Owners set the cutting height of their robotic mower by hand with this knob, under a hatch, often with wet fingers. Heights are from the lid's top face, in mm, on the axis of the stem.

The stem tapers from 11.8 across at the lid to 11.6 at its end, which is at 11.5. From 2.5 up it has two flats, 4.2 and 4.6 from the axis at their foot and 0.1 nearer at the top, and its end takes a 4.2 screw. The stem carries a cam and hangs from the knob: about 13 N downward, with 0.1 N m trying to turn it. A collar on the lid, 18 across and 0.5 high, may bear the knob. The stem can rise by 0.3 before the cam's shoulder meets the lid.

The range is 300 degrees in eight equal steps, anticlockwise from the highest cut, where the 4.2 flat faces the rear. Nine marks on the lid, 25 to 30 from the axis, show the heights; the first lies 30 degrees anticlockwise from the rear, and the rest follow that way. A 5 mm ball straight behind the axis, at radius 17, is pressed upward with 13 N; its centre rests at 3.7. The ball's well, 7.6 across, rises to 4.9.

The hatch closes at 24, and a display begins 33 behind the axis. Rain gets in. 30,000 a year.

The knob turns on a plastic collar and over a steel ball, in the wet and without grease. Acetal slides well on both, and moulds cleanly.

At 48 mm across, with twelve flutes, it can be gripped with wet fingers. It is 18 mm high and clears the hatch. The inner sleeve stands on the collar. The cam pulls down with 13 N and the ball lifts with as much, so the collar is left with almost no load; between notches the ball wins, and the knob can rise by 0.3 mm until the cam's shoulder meets the lid.

The bore has two unequal flats to match the stem's, so that the knob fits one way only and its pointer tells the truth. Flats at 4.2 and 4.6 do not ensure this: back to front, they clash by only 0.25 mm, and the play in the bore gives back 0.18, so the screw can draw the knob home over the last 0.07 with its pointer half a turn out. The cam's designer is therefore asked to move the stem's shallower flat from 4.6 to 5.2 from the axis, and the knob is drawn to suit. The clash is then 0.85 mm, and already 0.76 where the flats first meet; the play there gives back 0.37 at most, so a reversed knob stops 8.8 mm too high. A stem left at 4.6 takes this knob too, but still either way round. The screw sits in a recess on a 2.5 mm floor.

A ring at radius 17 passes 0.5 mm above the ball's well and has nine notches, 37.5 degrees apart and about 0.8 mm deep. The notch's edge meets the ball at a slope of about 1.1, so it holds 13 N x 1.1 x 17 mm = 0.24 N m, more than twice what the cam asks. The top is hollow between these rings, to keep the walls even.

The model, in build123d:

```python
"""Height knob. z = 220 is the lid's top face, from which the brief counts its heights; the stem's axis is x = y = 0, and +y is toward the rear."""

import math
from itertools import pairwise
from build123d import *

SMALL_COVE = 1
DRAFT, LEAST_DRAFT = math.tan(math.radians(1)), math.tan(math.radians(0.6))
SIDE = Plane.YZ
BUTTON_SPRING_TOP = 239
GUIDE_Z = 88
GUIDE_SEAT = -160
GUIDE_LUGS = (-129.5, -111.5)
FLOOR_Z = 120
LID_Z = 220
PIVOT_Z = 69
SPRING_SEAT = (108, 5)
CAM_TURN = 300
CAM_STEPS = 8
STEM_D = 12
KNOB_D, KNOB_Z, DETENT_R, BALL_D, DETENT_FLOOR, DETENT_MOUTH = 48, 220.5, 17, 5, 209, 224.9  # the well opens under the knob, above the water on the lid


def oblong(u0, u1, v0, v1, r=0):
    return [(u0, v0, r), (u1, v0, r), (u1, v1, r), (u0, v1, r)]


def border(points, inset=0, h=0):
    """The lines and arcs of an outline of (u, v, corner radius) at height h, moved inward by inset."""
    spots = [Vector(p[0], p[1], h) for p in points]
    inward = Vector(0, 0, math.copysign(1, sum(a.cross(b).Z for a, b in pairwise(spots + spots[:1]))))
    corners = []
    for k, spot in enumerate(spots):
        a, b = (spot - spots[k - 1]).normalized(), (spots[(k + 1) % len(spots)] - spot).normalized()
        spot += inward.cross(a + b) * (inset / (1 + a.dot(b)))
        r = points[k][2] if len(points[k]) > 2 else 0
        r = r and max(r - math.copysign(1, a.cross(b).dot(inward)) * inset, 0.3)
        reach = r * math.tan(math.radians(a.get_angle(b)) / 2)
        corners.append((spot - a * reach, a, spot + b * reach, r))
    edges = []
    for (start, way, end, r), (following, onward, *_) in pairwise(corners + corners[:1]):
        assert (following - end).dot(onward) > 0, f"no room for the radii near {end}"
        if r:
            edges.append(Edge.make_tangent_arc(start, way, end))
        edges.append(Edge.make_line(end, following))
    return edges


def outline(points, inset=0, h=0):
    return Face(Wire(border(points, inset, h)))


def prism(points, h0, h1, plane=Plane.XY, inset=0):
    return plane * Solid.extrude(outline(points, inset, h0), (0, 0, h1 - h0))


def stack(points, *levels, plane=Plane.XY):
    """A drafted or bevelled body: one outline at several levels (height, inset)."""
    rims = [border(points, inset, h) for h, inset in levels]
    faces = [Face(Wire(rims[0])), Face(Wire(rims[-1]))]
    for low, high in pairwise(rims):
        for a, b in zip(low, high):
            if a.geom_type == GeomType.LINE:
                faces.append(Face(Wire.make_polygon([a @ 0, a @ 1, b @ 1, b @ 0])))
            elif math.dist(tuple(a.arc_center)[:2], tuple(b.arc_center)[:2]) < 1e-6:
                up = (a @ 0 - a.arc_center).cross(a % 0)
                faces.append(Face.revolve(Edge.make_line(a @ 0, b @ 0), math.degrees(a.length / a.radius), Axis(a.arc_center, up)))
            else:
                faces.append(Face.make_surface_from_curves(a, b))
    return plane * Solid(Shell(faces))


def drafted(points, h0, h1, inset=0, plane=Plane.XY, draft=DRAFT):
    """The outline at h0, narrowing toward h1."""
    return stack(points, (h0, inset), (h1, inset + abs(h1 - h0) * draft), plane=plane)


def turned(profile, at=(0, 0), plane=Plane.XY):
    """A body of revolution from its half section (radius, height, corner radius)."""
    return plane * Pos(*at[:2]) * Solid.revolve(Plane.XZ * outline(profile), 360, Axis.Z)


def peg(d, h0, h1, at=(0, 0), plane=Plane.XY, draft=DRAFT):
    """A boss or a cored hole: d across at h0, narrowing toward h1; a negative draft widens it."""
    return turned([(0, h0), (d / 2, h0), (d / 2 - abs(h1 - h0) * draft, h1), (0, h1)], at, plane)


def rod(d, h0, h1, at=(0, 0), plane=Plane.XY):
    return peg(d, h0, h1, at, plane, 0)


def block(x0, x1, y0, y1, z0, z1):
    return prism(oblong(x0, x1, y0, y1), z0, z1)


def around(count, shape, start=0):
    return [Rot(0, 0, start + k * 360 / count) * shape for k in range(count)]


def notches(body, room=False):
    """The sharp inside corners of a body; or, if it is a room, those that it leaves in the piece that it is cut from."""
    sides = {}
    for face in body.faces():
        for edge in face.edges():
            sides.setdefault(edge, []).append((face.normal_at(edge @ 0.5), edge % 0.5))
    return ShapeList(edge for edge, ((one, way), *others) in sides.items() if others and one.cross(others[0][0]).dot(way if room else -way) > 0.3)


def level(edges, *heights):
    """Those that lie flat at one of these heights."""
    return ShapeList(edge for edge in edges if any(abs((edge @ 0).Z - z) + abs((edge @ 0.5).Z - z) < 0.01 for z in heights))


def lug_face(z):
    """Only for the bumper's spring in the table below; the knob does not use it."""
    return 1.3 + (z - GUIDE_Z + 8) * LEAST_DRAFT


SPRINGS = {"wheel": (15.9, 1.6, FLOOR_Z - PIVOT_Z - SPRING_SEAT[1], 54.5, 9.5),
           "bumper": (9.6, 1, GUIDE_LUGS[0] - lug_face(GUIDE_Z + 4.5) - GUIDE_SEAT, 32, 8),
           "button": (12.4, 0.8, BUTTON_SPRING_TOP - LID_Z, 24, 4),
           "detent": (4.8, 0.8, 12.8, 14.7, 8)}
STEM_TOP = 231.5
STEM_FLATS = [(1, 4.2), (-1, 5.2)]  # unlike flats: the knob goes on one way only; the cam's designer is asked to move the second from 4.6 to 5.2 on the stem
DETENT_BALL_Z = DETENT_FLOOR + SPRINGS["detent"][2] + math.sqrt((BALL_D / 2) ** 2 - (SPRINGS["detent"][0] / 2 - SPRINGS["detent"][1]) ** 2)

top, r = STEM_TOP + 7, KNOB_D / 2
with BuildPart() as knob:
    with BuildSketch(Plane.XZ):
        add(outline([(2.3, STEM_TOP), (STEM_D / 2 - 0.05, STEM_TOP), (STEM_D / 2 + 0.1, KNOB_Z), (8.6, KNOB_Z), (8.8, top - 2.4), (DETENT_R - 1.3, top - 2.4), (DETENT_R - 1.1, DETENT_MOUTH + 0.5), (DETENT_R + 1.1, DETENT_MOUTH + 0.5),
                     (DETENT_R + 1.3, top - 2.4), (r - 2.9, top - 2.4), (r - 2.6, KNOB_Z), (r, KNOB_Z), (r - 0.3, top, 1.5), (5.2, top), (5.1, STEM_TOP + 2.5), (2.3, STEM_TOP + 2.5)]))
    revolve(axis=Axis.Z)
    fillet(level(notches(knob.part), top - 2.4, STEM_TOP + 2.5), SMALL_COVE)
    add([drafted(oblong(-4.8, 4.8, s * (y + 0.05), s * 6.8), STEM_TOP + 0.5, KNOB_Z + 2.2, draft=LEAST_DRAFT) for s, y in STEM_FLATS])
    add(around(12, peg(5, KNOB_Z - 1, top + 1, (r + 1.5, 0), draft=-DRAFT), 15), mode=Mode.SUBTRACT)  # flutes for the fingers
    add(Rot(0, 0, 120) * block(9, r - 3, -0.6, 0.6, top - 0.5, top + 1), mode=Mode.SUBTRACT)  # pointer
    notch = rod(BALL_D, DETENT_R - 2, DETENT_R + 2, (0, DETENT_BALL_Z), SIDE)
    add([Rot(0, 0, 90 - k * CAM_TURN / CAM_STEPS) * notch for k in range(CAM_STEPS + 1)], mode=Mode.SUBTRACT)

result = knob.part
```
